- First gear of a small reduction, on the shaft of a stepper motor. Datum: the motor's flange face, distances along the shaft.
- Shaft: 5 mm in diameter, 20 mm long, with a flat 2 mm from the axis over the outer 15 mm.
- It meshes with a bronze gear of 35 teeth, module 0.6, 20° pressure angle. That gear lies from 15.4 to 19.6 mm, on an axis 18.9 mm away.
- From the flange out to 15 mm the shaft runs inside a 22 mm bore. The motor's pilot fills the first 2 mm of it. Motor and pinion are fitted and removed together through this bore.
- Torque 0.21 N m in normal lifting, 0.44 N m at most, at up to 940 rpm in both directions.
- Greased, in a closed box, indoors.
- One per stage, 400 a year.

Centre distance and module fix the teeth: 2 × 18.9 / 0.6 = 63, less 35, leaves 28. The tip diameter is 18 mm, so the pinion passes the 22 mm bore with the motor.

The rim is 5 mm wide, from 15 to 20 mm. It overlaps the bronze gear by 0.4 mm on each side, so small errors along the shaft cost no contact. At 0.44 N m the tooth force is 440 / 8.4 = 52 N, which is light for 42CrMo4.

A hub, 14 mm across and 8 mm long, reaches back into the bore. It carries an M4 set screw that bears on the shaft's flat. The wall there is 4.5 mm, enough thread for the screw. The hub is smaller than the 15.3 mm root circle, so the hob runs out freely over it.

The blank is turned, its bore reamed to 5.02 mm, and the teeth hobbed. Each tooth is thinned 0.04 mm for backlash, and the rim's edges are chamfered to lead into mesh.

CAD program (CadQuery, mm):

```python
"""Motor pinion, about the x axis. The motor's flange face is at x = 119 (MOTOR_X), and its shaft points towards -x."""

import math
import cadquery as cq

LEAD_IN = 0.3
EDGE = 0.5
SHAFT_D = 5
SHAFT_PLAY = 0.02
BOX_X = (68.5, 104)
MOTOR_PLATE_THICKNESS = 15
MOTOR_X = BOX_X[1] + MOTOR_PLATE_THICKNESS
MOTOR_SHAFT = 20
MODULE = 0.6
PRESSURE_ANGLE = 20
TOOTH_THINNING = 0.04  # on each gear
PINION_TEETH = 28  # on the motor
GEAR_HUB = (14, 8)  # diameter and length
GEAR_SCREW = 4
PINION_X = (MOTOR_X - MOTOR_SHAFT, BOX_X[1])  # flush with the shaft's end


def turned(profile):
    """Revolves a profile of (radius, place along the axis)."""
    points = [(x, r) for r, x in profile]
    return cq.Workplane("XZ").polyline(points).close().revolve(360, (0, 0, 0), (1, 0, 0))


def tip_d(teeth):
    return MODULE * (teeth + 2)


def cut_teeth(blank, teeth, xs):
    """Involute gaps about the x axis; a tooth points along +y."""
    pitch, pressure = MODULE * teeth / 2, math.radians(PRESSURE_ANGLE)
    base, root, beyond = pitch * math.cos(pressure), pitch - 1.25 * MODULE, pitch + 1.25 * MODULE

    def flank(r, side):
        roll = math.acos(min(base / r, 1))
        half = (math.pi * MODULE / 2 + TOOTH_THINNING) / (2 * pitch) + math.tan(roll) - roll - math.tan(pressure) + pressure
        return r * math.cos(half), side * r * math.sin(half)

    foot = max(base, root + 0.3 * MODULE)
    gap = (
        cq.Workplane("XY")
        .moveTo(*flank(root, -1))
        .lineTo(*flank(foot, -1))
        .threePointArc(flank(pitch, -1), flank(beyond, -1))
        .lineTo(*flank(beyond, 1))
        .threePointArc(flank(pitch, 1), flank(foot, 1))
        .lineTo(*flank(root, 1))
        .close()
        .extrude(xs[1] - xs[0])
        .val()
    )
    gaps = (
        cq.Workplane("YZ", origin=(xs[0], 0, 0))
        .polarArray(0, 180 / teeth, 360, teeth)
        .eachpoint(lambda loc: gap.moved(loc), True)
    )
    return blank.cut(gaps)


def rim(teeth, xs):
    """A gear's blank; its chamfers lead the teeth into mesh."""
    r = tip_d(teeth) / 2
    return [(r - LEAD_IN, xs[0]), (r, xs[0] + LEAD_IN), (r, xs[1] - LEAD_IN), (r - LEAD_IN, xs[1])]


def bore_profile(diameter, start, end):
    r = diameter / 2
    return [(r + LEAD_IN, end), (r, end - LEAD_IN), (r, start + LEAD_IN), (r + LEAD_IN, start)]


HUB_BORE = SHAFT_D + SHAFT_PLAY


def gear_screw_x(xs):
    return xs[1] + GEAR_HUB[1] / 2


teeth = PINION_TEETH
xs = PINION_X

hub, end = GEAR_HUB[0] / 2, xs[1] + GEAR_HUB[1]
gear = turned(rim(teeth, xs) + [(hub, xs[1]), (hub, end - EDGE), (hub - EDGE, end)] + bore_profile(HUB_BORE, xs[0], end))
gear = cut_teeth(gear, teeth, xs)
screw_hole = cq.Workplane("XY", origin=(gear_screw_x(xs), 0, 0)).circle(GEAR_SCREW / 2).extrude(hub)

result = gear.cut(screw_hole)
```
